This pin hinges two 0.8 mm links to a scissor blade's tail, and it must come out again when a dealer changes blades. Put zero at the front link's outer face: the rear link's outer face is then at 10.55 mm, with a hardened bush of 3 mm bore between them, and both links have 3 mm eyes. The pin goes in from the front, where 1.8 mm is free ahead of zero. At the back, the frame leaves room to 12.85 mm, in a track 5 mm wide, and hand tools reach in from the side. A jam puts 177 N on each link. The joint rocks 60 times a minute in grease; 4,000 pins are needed a year.

Wear matters more than strength here. The jam shears the pin at 177 N / 6.9 mm² = 26 MPa, which any steel would stand, but the joint rocks all day against a hardened bush. The pin is therefore O1, hardened to 56 HRC and ground to 2.97 mm for a running fit.

It is turned in one piece from bar of the head's size. The head is 5.5 mm across and 1 mm thick, within the 1.8 mm at the front, and stops the pin at the first link.

At the far end a groove, 2.3 mm in diameter and 0.65 mm wide, takes a 0.6 mm E-clip that pushes on from the side. It starts at 10.6 mm, and the clip can shift 0.05 mm in it, leaving the links 0.1 mm of play. Another 1 mm of pin backs the clip, so the shank ends at 12.25 mm, 0.6 mm short of the track's floor. A 0.3 mm chamfer finds the holes.

The model, in OpenSCAD:

```openscad
// Link pin.

$fn = 96;

RUN = 0.03;
END_PLAY = 0.05;  // beside the clip, in its groove
LEAD = 0.3;  // lead-in chamfers and broken edges
YOKE_W = 8;
LINK_T = 0.8;
LINK_PLAY = 0.05;  // beside each link
PIN_D = 3;
PIN_HEAD_D = 5.5;
PIN_HEAD_T = 1;
PIN_END = 1;
ECLIP_GROOVE = 2.3;
ECLIP_T = 0.6;
INNER_LINK_Y = YOKE_W / 2 + LINK_PLAY;  // each link's inner face
OUTER_LINK_Y = INNER_LINK_Y + LINK_T + LINK_PLAY;
TRUNNION_GRIP = OUTER_LINK_Y + LINK_T + LINK_PLAY;
PIN_GRIP = INNER_LINK_Y + LINK_T + TRUNNION_GRIP;
PIN_GROOVE_W = ECLIP_T + END_PLAY;
PIN_L = PIN_GRIP + PIN_GROOVE_W + PIN_END;

// An outside groove from z upward, revolved about z.
module groove(d, z, width) {
    rotate_extrude()
        translate([d / 2, z])
            square([d, width]);
}

module pin() {
    r = (PIN_D - RUN) / 2;
    difference() {
        rotate_extrude()
            polygon([
                [0, -PIN_HEAD_T],
                [PIN_HEAD_D / 2, -PIN_HEAD_T],
                [PIN_HEAD_D / 2, 0],
                [r, 0],
                [r, PIN_L - LEAD],
                [r - LEAD, PIN_L],
                [0, PIN_L]
            ]);
        groove(ECLIP_GROOVE, PIN_GRIP, PIN_GROOVE_W);
    }
}

pin();
```
